A mask shop will coat, write and etch this unpatterned photomask plate, and until then it stands corner-down on display, resting by its weight in four 90 degree vee grooves that touch its two lower edges about 30 and 87 mm from the tip, with 2.4 N on each edge. Writer chucks hold it by the back and take a 228.6 mm square, +0/-1 mm, in 3.0 or 4.8 mm thickness, while guard walls above the vees stand 3.2 mm apart. We need 300 a year, flat within 100 micrometres, growing under 0.5 micrometre per °C along the side, clear at 365 to 436 nm except for one face that passes at most 0.2% and reflects under 15%, with edges that shed no chips and a body that withstands developer, acid etchant and stripper.

Expansion settles the material. Quartz glass grows 0.13 micrometre per °C over 228.6 mm, where soda-lime would grow about 2.1; it also passes the mercury lines.

The guard walls rule out 4.8 mm, so the plate is 3.0 mm thick, with 0.1 mm free on each side.

Bevels of 0.5 mm at 45 degrees run round both faces. They match the flanks of the 90 degree vees, so the glass bears on sloped faces and not on sharp edges that would chip. Corners are rounded to 2 mm for the same reason. There are no holes or steps, which lets both faces be lapped and polished flat.

It is cut from a slice, bevelled, lapped, polished and cleaned. An outside coater then sputters chromium and an antireflection oxide on one face. Flatness, blocking and reflection remain to be measured.

The model, in CadQuery:

```python
"""Mask blank."""

import cadquery as cq

BLANK_SIDE = 228.6
BLANK_T = 3  # the thinner plate of this format
BLANK_CORNER = 2
BEVEL = 0.5

blank = (
    cq.Workplane("XY")
    .box(BLANK_SIDE, BLANK_SIDE, BLANK_T, centered=(True, True, False))
    .edges("|Z")
    .fillet(BLANK_CORNER)
    .faces("|Z")
    .edges()
    .chamfer(BEVEL)
)

result = blank
```
